- Carries one strand of a pallet conveyor. Datum: strand's middle, on the chassis; x along the strand, y outward, mm.
- Chassis: M12 bolts at x = ±612, y = 68.
- Wear strip 1,000 x 50: underside at z = 178.3, M6 screws at x = 0, ±220, ±440. Deck plates at that level: M6 at x = ±70, ±450, y = -37.
- Idler pins, M16, seat on a face at y = 28: (±564; 144.4), (-118; 107), and one sliding from x = 112 to 180 at z = 107. Chain round the end idlers: 60.6 radius.
- Drive shaft 44.5 at (0; 65), bearing bolts M16 at x = ±74.
- Cross spacers, M12: (±470; 45).
- Welded on the web's outer face: a 12.7 mm doubler behind each end pin, from x = ±448 outward, and a 15.88 mm pad, tapped M16 for the bearing bolts.
- Load: 4,905 N through boards 120 wide, up to 40% of it on one board near hand-over; chain pull 1,650 N.
- 48 a year.

The strip lies inside the pins' face and the chassis bolts outside it, so a Z section reaches both with two bends. I fold it from 6.35 mm plate, 178.3 mm high and 1,280 mm long.

The top flange reaches 75 mm inward from the web: enough for the strip and, 10 mm from its edge, the deck plates' screws. One board can put 0.4 x 4,905 = 1,962 N on it, 28 mm from the web. Over 120 mm of flange that bends with 68 MPa, and with 136 MPa if only half the board bears. Both rows of M6 holes are tapped in the flange. The foot reaches 66 mm, measured from the same face, and keeps the chassis bolts clear of the bend.

The end idlers, with their teeth and chain, need the room from x = 564 - 60.6 = 503 outward. From x = 500 I cut the flange away and leave the web 163 mm high, enough to seat the pins. The chain pulls an end pin with up to 2 x 1,650 = 3,300 N, 28 mm from the web: 92 N m. Reckoned over only the 35 mm that the pin's hexagon covers, that is 393 MPa in the web alone, which is too much, but 98 MPa in the 12.7 mm doubler alone. So the web holds the end pins only with its doublers welded on.

All holes in the web, and the 84.5 x 16.5 mm slot for the sliding pin, are cut flat before folding. The shaft passes a 54 mm hole.

The part in FreeCAD (millimetres):

```python
"""Chain beam. It stands on z = 0, and y = 0 is the web's inner face, 28 outward from the strand's middle."""

import math
import FreeCAD as App
import Part
from FreeCAD import Vector

BEAM_T = 6.35
BEND_R = {BEAM_T: 8}
CLEAR = {3: 3.4, 4: 4.5, 5: 5.5, 6: 6.6, 8: 9, 10: 11, 12: 13.5, 16: 17.5}
PIN_HOLE = 16.5
FRAME_TOP = 425
CHAIN_PITCH = 15.875
CHAIN_PLATE_H = 14.7
CHAIN_TOP, STRAND_Y = 630, 425
TEETH = 21
END_IDLER_X = 564
WRAP_X, WRAP_Z = -118, 532  # a new chain of 174 links lies taut
TAKE_UP_SLOT = (112, 180)  # a little over two pitches of chain from end to end, 1.7 of them for the wear of a new one
SHAFT_Z = 490
SHAFT_HOLE = 54
UCFL_BOLTS = 148
WEB_OFF = 28  # from the middle of a strand to the web of its beam
WEB_Y = STRAND_Y + WEB_OFF
STRIP_L = 1000
STRIP_T = 12
STRIP_SCREW_XS = (-440, -220, 0, 220, 440)
BEAM_TOP = CHAIN_TOP - CHAIN_PLATE_H - STRIP_T
BEAM_L, BEAM_FLANGE, BEAM_FOOT = 1280, 75, 66
WEB_TOP = BEAM_TOP - BEAM_T - BEND_R[BEAM_T] - 1  # at the end idlers, where the flange is cut away
BEAM_BOLT_X, BEAM_BOLT_Y = 612, 493
TIE_ROD_X = 470
TIE_ROD_Z = 470
DECK_SCREW_XS, DECK_SCREW_Y = (70, 450), 388
PY = Vector(0, 1, 0)
PZ = Vector(0, 0, 1)
NZ = Vector(0, 0, -1)
SIDES = (-1, 1)


def block(x0, x1, y0, y1, z0, z1):
    corner = Vector(min(x0, x1), min(y0, y1), min(z0, z1))
    return Part.makeBox(abs(x1 - x0), abs(y1 - y0), abs(z1 - z0), corner)


def rounds(d, length, way, *spots):
    return [Part.makeCylinder(d / 2, length, Vector(*spot), way) for spot in spots]


def slot(x0, x1, z, width, depth):
    """A slot through the web, with its round ends centred on x0 and x1."""
    r = width / 2
    a, b = Vector(x0, 0, z - r), Vector(x1, 0, z - r)
    c, d = Vector(x1, 0, z + r), Vector(x0, 0, z + r)
    wire = Part.Wire([
        Part.LineSegment(a, b).toShape(),
        Part.Arc(b, Vector(x1 + r, 0, z), c).toShape(),
        Part.LineSegment(c, d).toShape(),
        Part.Arc(d, Vector(x0 - r, 0, z), a).toShape(),
    ])
    return Part.Face(wire).extrude(PY * depth)


def round_bends(shape, radius, *corners):
    """Round the lengthwise edges that pass through the given (y, z) corners."""
    middles = [Vector(0, y, z) for y, z in corners]
    edges = [e for e in shape.Edges if any(e.CenterOfMass.distanceToPoint(m) < 0.001 for m in middles)]
    return shape.makeFillet(radius, edges)


def pitch_r(teeth):
    return CHAIN_PITCH / 2 / math.sin(math.pi / teeth)


END_IDLER_Z = CHAIN_TOP - CHAIN_PLATE_H / 2 - pitch_r(TEETH)

height, t = BEAM_TOP - FRAME_TOP, BEAM_T
web = lambda *spots: [(x, 0, z - FRAME_TOP) for x, z in spots]

section = [
    (-BEAM_FLANGE, height - t), (0, height - t), (0, 0), (BEAM_FOOT, 0),
    (BEAM_FOOT, t), (t, t), (t, height), (-BEAM_FLANGE, height),
]
points = [Vector(-BEAM_L / 2, y, z) for y, z in section]
beam = Part.Face(Part.makePolygon(points + points[:1])).extrude(Vector(BEAM_L, 0, 0))
beam = round_bends(beam, BEND_R[t], (0, height - t), (t, t))
beam = round_bends(beam, BEND_R[t] + t, (t, height), (0, 0))

for s in SIDES:  # room for the end idlers
    beam = beam.cut(block(s * STRIP_L / 2, s * BEAM_L / 2, -BEAM_FLANGE, t, WEB_TOP - FRAME_TOP, height))

holes = rounds(PIN_HOLE, t, PY, *web((END_IDLER_X, END_IDLER_Z), (-END_IDLER_X, END_IDLER_Z), (WRAP_X, WRAP_Z)))
holes.append(slot(*TAKE_UP_SLOT, WRAP_Z - FRAME_TOP, PIN_HOLE, t))
holes += rounds(SHAFT_HOLE, t, PY, *web((0, SHAFT_Z)))
holes += rounds(CLEAR[16], t, PY, *web(*[(s * UCFL_BOLTS / 2, SHAFT_Z) for s in SIDES]))
holes += rounds(CLEAR[12], t, PY, *web(*[(s * TIE_ROD_X, TIE_ROD_Z) for s in SIDES]))
holes += rounds(CLEAR[12], t, PZ, *[(s * BEAM_BOLT_X, BEAM_BOLT_Y - WEB_Y, 0) for s in SIDES])
holes += rounds(6, t, NZ, *[(x, -WEB_OFF, height) for x in STRIP_SCREW_XS], *[(s * x, DECK_SCREW_Y - WEB_Y, height) for s in SIDES for x in DECK_SCREW_XS])

result = beam.cut(holes)
Part.show(result)
```
